Wanted: the worm of a small battery lock drive, 50,000 a year. It turns a toothed sector and must hold it where the motor stops.

Datum is the gear motor's front face, measured along its shaft. The shaft is 3 mm in diameter and 10 long, with a flat 1 mm from the axis that starts at 2 mm. A boss, 4 mm across, stands 0.7 mm out of the face. A fixed post at 15.8 mm limits the worm's length, and the room round it is 10 mm across.

The sector is part of a 72-tooth acetal wheel of module 0.5 with 20° flanks. Its pivot lies 21 mm from the shaft's axis, at 10.5 mm from the datum. It rocks 11° each way. Unlocking needs about 8 N at the teeth and pushes the worm toward the motor. The motor stalls at 17 N·mm. The drive is greased and works from −10 to 50 °C.

The wheel's pitch radius is 18 mm, which leaves 3 mm for the worm, a pitch diameter of 6. One start gives a lead of π × 0.5 = 1.57 mm and a lead angle of 4.8°, so the sector can't drive it back while friction exceeds 0.083. The motor's gearbox helps to hold it.

PA6 runs well on acetal with grease. It is injection moulded, and a slide forms the bore. The thread is 7 mm outside and 10 mm long, centred within 0.1 mm on the sector's pivot. A 4.7 mm hub bridges the gap toward the motor.

The D-shaped bore has 0.03 mm of play a side, so the worm slides on by hand and the flat carries the torque. It is 7.8 mm deep, and the shaft's end bears on its step and takes the unlocking thrust. The other way, the post catches the worm after 0.2 mm.

The model, in FreeCAD:

```python
"""Worm. The hub's end lies on z = 0, 2.2 mm in front of the motor's face, and z runs along the shaft, away from the motor.

MOTOR_X, WORM_X and PIVOT are places in the lock, where the motor's face stands at x = 4.
"""

import FreeCAD as App
import Part
from FreeCAD import Vector
from math import pi, radians, sqrt, tan

MODULE = 0.5
TEETH = 72
BACKLASH = 0.08
PIVOT = (14.5, 86.5)
ROCK = 11
WORM_D, WORM_L, WORM_HUB, WORM_X, WORM_PLAY = 6, 10, (4.7, 3.4), 6.2, 0.03
MOTOR_X = 4
SHAFT = (3, 10)
SHAFT_FLAT = 1
BAY_DRAFT = 0.5
LEAD = pi * MODULE
WORM_ROOT = WORM_D - 2.5 * MODULE
GROOVE_ROOT = LEAD / 2 + BACKLASH - 2.5 * MODULE * tan(radians(20))
WORM_START = (PIVOT[0] - WORM_X - radians(ROCK) * MODULE * TEETH / 2 - LEAD / 4) % LEAD


def worm_bore():
    """A sliding fit on the D shaft, whose end bears on the step; the flat carries the torque."""
    r, flat = SHAFT[0] / 2 + WORM_PLAY, SHAFT_FLAT + WORM_PLAY
    y = sqrt(r**2 - flat**2)
    start, end = Vector(flat, -y, 0), Vector(flat, y, 0)
    outline = Part.Wire([
        Part.Arc(start, Vector(-r, 0, 0), end).toShape(),
        Part.LineSegment(end, start).toShape(),
    ])
    bore = Part.Face(outline).extrude(Vector(0, 0, MOTOR_X + SHAFT[1] - WORM_X))
    length = WORM_HUB[1] + WORM_L
    through = Part.makeCone(SHAFT_FLAT, SHAFT_FLAT - length * tan(radians(BAY_DRAFT)), length)
    return bore.fuse(through).removeSplitter()


root, flank = WORM_ROOT / 2, 1.2 * tan(radians(20))
profile = Part.makePolygon([
    Vector(root, 0, -GROOVE_ROOT / 2),
    Vector(root + 1.2, 0, -GROOVE_ROOT / 2 - flank),
    Vector(root + 1.2, 0, GROOVE_ROOT / 2 + flank),
    Vector(root, 0, GROOVE_ROOT / 2),
    Vector(root, 0, -GROOVE_ROOT / 2),
])
helix = Part.Wire(Part.makeHelix(LEAD, LEAD, WORM_D / 2).Edges)
groove = helix.makePipeShell([profile], True, True)

worm = Part.makeCylinder(WORM_D / 2 + MODULE, WORM_L, Vector(0, 0, WORM_HUB[1]))
for turn in range(10):
    worm = worm.cut(groove.translated(Vector(0, 0, WORM_START + turn * LEAD)))
hub = Part.makeCylinder(WORM_HUB[0] / 2, WORM_HUB[1])

result = worm.fuse(hub).cut(worm_bore())
Part.show(result)
```
